- Post of a thread tensioner: it carries loose discs and a spring, and an adjusting knob screws down on it.
- Datum: top of a plastic boss, z up.
- Boss: 5.4 mm square socket down to z -7.6, then a 5.3 mm round bore to z -22.6. Below it come 1.5 mm of washers and an M5 lock nut 6.2 mm high.
- A 1.2 mm guide plate with a 5.3 mm square hole lies on the boss and must be clamped and kept from turning.
- Discs and cup have 5.3 mm bores.
- The knob's M5 x 0.8 insert is 6.7 mm long; its lower face works from z 18 to 23.6.
- Under it a 0.5 mm washer must slide without turning, on a 1 mm bar across its 5.3 mm hole.
- 100 N sideways on the knob, up to z 24.
- Yearly: 20,000.

This is a bolt with a collar in the middle, so it is cold-headed from 23MnB4 wire. Turning it from 9 mm bar would cut away about two thirds.

The 9 × 1.5 mm collar clamps the guide plate. The 5.2 mm square neck below it is 8 mm long, which passes through the plate and 6.8 mm into the socket, so it keys both. M5 threads are rolled 10.6 mm long at each end. The upper one starts at z 18, where the knob's travel ends.

A slit 1.1 mm wide and 11.6 mm deep takes the washer's bar, with 0.1 mm of play, down to z 17. It is sawn after hardening, so that the quench can't pinch it on the bar.

The slit is the weak section. With the knob at its highest, 6.6 mm of the prongs stands free. A push across the slit bears on the near prong alone, as the insert moves away from the far one. Where the thread starts, at z 18, that prong takes 100 N × 6 mm = 600 N mm. With a 1.5 mm slit it would have a section of about 0.5 mm³, and so 1200 MPa. Even hardened to class 10.9, which yields at about 900 MPa, it would bend for good from about 75 N. The 1.1 mm slit raises the section to about 0.72 mm³ and brings the stress down to some 830 MPa, so the stud is also hardened to class 10.9. The prong then holds up to about 108 N, which is only 8% to spare. If it bends by more than 0.1 mm, the washer's bar props it against the other one. Nickel plating finishes the stud.

CAD program (OpenSCAD, mm):

```openscad
// Tension stud. z = 0 is the collar's underside, on the guide plate: 1.2 mm above the top of the boss.

$fn = 96;
eps = 0.01;

STUD_D = 5;
STUD_COLLAR_D = 9;
STUD_COLLAR_H = 1.5;
STUD_BELOW = 32.6;
STUD_ABOVE = 27.4;
NECK_W = 5.2;
NECK_D = 6.6;
NECK_L = 8;
SLIT_W = 1.1;  // 0.1 over the washer's bar; the prongs need this and hardening to class 10.9
SLIT_L = 11.6;
STUD_TIP = 0.5;

module stud() {
    r = STUD_D / 2;
    rotate_extrude()
        polygon([
            [0, -STUD_BELOW],
            [r - STUD_TIP, -STUD_BELOW],
            [r, -STUD_BELOW + STUD_TIP],
            [r, STUD_ABOVE - STUD_TIP],
            [r - STUD_TIP, STUD_ABOVE],
            [0, STUD_ABOVE]
        ]);
}

module neck() {
    translate([0, 0, -NECK_L])
        linear_extrude(NECK_L)
            intersection() {
                circle(d = NECK_D);
                square(NECK_W, center = true);
            }
}

module slit() {
    translate([-STUD_D / 2 - eps, -SLIT_W / 2, STUD_ABOVE - SLIT_L])
        cube([STUD_D + 2 * eps, SLIT_W, SLIT_L + eps]);
}

difference() {
    union() {
        stud();
        cylinder(d = STUD_COLLAR_D, h = STUD_COLLAR_H);
        neck();
    }
    slit();
}
```
